- Seals a small infrared sensor head against steam over a paella pan.
- Lies between a flat steel arm and the rim of an aluminium cover, 30 x 46 mm with 2 mm corners. Round the window the cover is hollow, 26 x 25 mm.
- Datum: middle of the cover's lower short edge, y upward.
- Two M3 screws pass at (10, 5.5) and (−10, 41.5).
- Window at (0, 25): 11 mm across, flush with the arm, with 7 mm of clear view.
- The sensor's can, 9.3 mm across, is flush with the cover's rim and faces the window. It must not touch the window hard.
- A 7.94 mm tube comes up through the arm at 35° and enters across the middle of the lower edge. At the cover's rim it reaches 5.5 mm in; sealant closes the space round it.
- Clamped gap: 0.8 mm. Up to 125 °C.
- 500 a year.

One flat gasket can do three jobs here: seal the cover's rim, seal the joint round the window, and cushion the sensor.

Silicone stands the 125 °C and stays soft. At 1 mm thick it is squeezed by a fifth in the 0.8 mm gap, enough to seal.

The outline follows the cover. The opening over the window is 7 mm, the clear view and no more. So the gasket covers the 11 mm edge of the window, and a ring 1.15 mm wide lies between the can and the window. Can and window are flush with rim and arm, so this ring too is squeezed from 1 to 0.8 mm, by a fifth. Nothing presses the gasket on the window's edge itself, but the sheet is whole from the ring to the cover's rim, and sealant fills the notch. Steam that creeps past the window stays under the gasket.

The screw holes are 3.4 mm. A notch as wide as the tube and 6 mm deep lets it in and gives the sealant room.

It is cut from sheet by laser. A mould would make nothing better out of a flat piece.

The model, in CadQuery:

```python
"""Head gasket. It seals the cover's rim and the window's seat, and lets the sensor press the window softly.
Silicone sealant fills the notch round the conduit."""

import cadquery as cq

CLEAR = {2: 2.4, 3: 3.4, 4: 4.5, 5: 5.5, 6: 6.6}  # clearance holes
CONDUIT_D = 7.938
HEAD_W = 30
HEAD_L = 46
HEAD_CORNER = 2
EYE_AT = 25
APERTURE_D = 7
GASKET_T = 1
GASKET_NOTCH = 2
HEAD_SCREWS = ((10, 5.5), (-10, 41.5))

gasket = (
    cq.Workplane("XY")
    .box(HEAD_W, HEAD_L, GASKET_T, centered=(True, False, False))
    .edges("|Z")
    .fillet(HEAD_CORNER)
    .faces(">Z")
    .workplane(origin=(0, 0, GASKET_T))
    .slot2D(2 * GASKET_NOTCH + CONDUIT_D, CONDUIT_D, angle=90)
    .cutThruAll()
    .pushPoints([(0, EYE_AT)])
    .hole(APERTURE_D)
    .pushPoints(HEAD_SCREWS)
    .hole(CLEAR[3])
)

result = gasket
```
